Inside a 3 mm polypropylene forearm cuff, a plate must hold the foot of a 12 mm post that is pulled toward the wrist with 150 N, 13.3 mm above the plate. The post stands on a narrow ear of the cuff, with its foot 0.3 mm proud of the wall's inner face, and has a 6 mm spigot, an M4 screw with an 8 × 1.5 mm head from the plate's free side, and a 1.5 mm pin 4.6 mm ahead of its centre to keep it from turning. The first sound place for a 3 mm rivet lies 36 mm ahead of the post; 4 mm of foam separates the wall from the wearer's skin, disinfectant gets in, and 50 plates are needed a year.

The pull tips the post by 150 × 13.3 = 2.0 N·m. The plate answers with two arms: the front one hangs on the rivet, and the rear one presses on the wall. The rear arm reaches 11.5 mm behind the post, so the rivet is pulled with 2,000/(36 + 11.5) = 42 N.

Where the front arm leaves the post, 30 mm from the rivet, it bends by 1.26 N·m. At 9 × 1.5 mm that gives about 370 MPa, which is why it is spring-hard stainless 301. The screw's head ends 0.3 + 1.5 + 1.5 = 3.3 mm from the wall, and the rivet's head, 1.8 mm high, ends at 3.6 mm. Both stay within the foam, but only 0.4 mm is left over the rivet before the foam is squeezed.

The outline is laser cut and tumbled: a 52 mm strip with round ends that widens to 11.6 mm under the post. It has a 6.1 mm hole for the spigot, a notch for the pin and a 3.1 mm rivet hole.

The model, in CadQuery:

```python
"""Long post plate."""

import cadquery as cq

RIVET_HOLE = 3.1
POST_D = 12
SPIGOT_HOLE = 6.1
CLOCK_D = 1.5
CLOCK_AT = 4.6
POST_PLATE_T = 1.5
POST_PLATE_W = 9
LONG_PLATE_L, LONG_PLATE_RIVET = 52, 36
length = LONG_PLATE_L
arm = LONG_PLATE_RIVET

clock_d = CLOCK_D + 0.1

result = (
    cq.Workplane("XY")
    .moveTo(arm + (POST_PLATE_W - length) / 2, 0)
    .slot2D(length, POST_PLATE_W)
    .extrude(POST_PLATE_T)
    .moveTo(0, 0)
    .circle(POST_D / 2 - 0.2)
    .extrude(POST_PLATE_T)
    .moveTo(0, 0)
    .circle(SPIGOT_HOLE / 2)
    .cutBlind(POST_PLATE_T)
    .moveTo(CLOCK_AT / 2, 0)
    .slot2D(2 * (CLOCK_AT / 2 + 0.1) + clock_d, clock_d)
    .cutBlind(POST_PLATE_T)
    .moveTo(arm, 0)
    .circle(RIVET_HOLE / 2)
    .cutBlind(POST_PLATE_T)
)
```
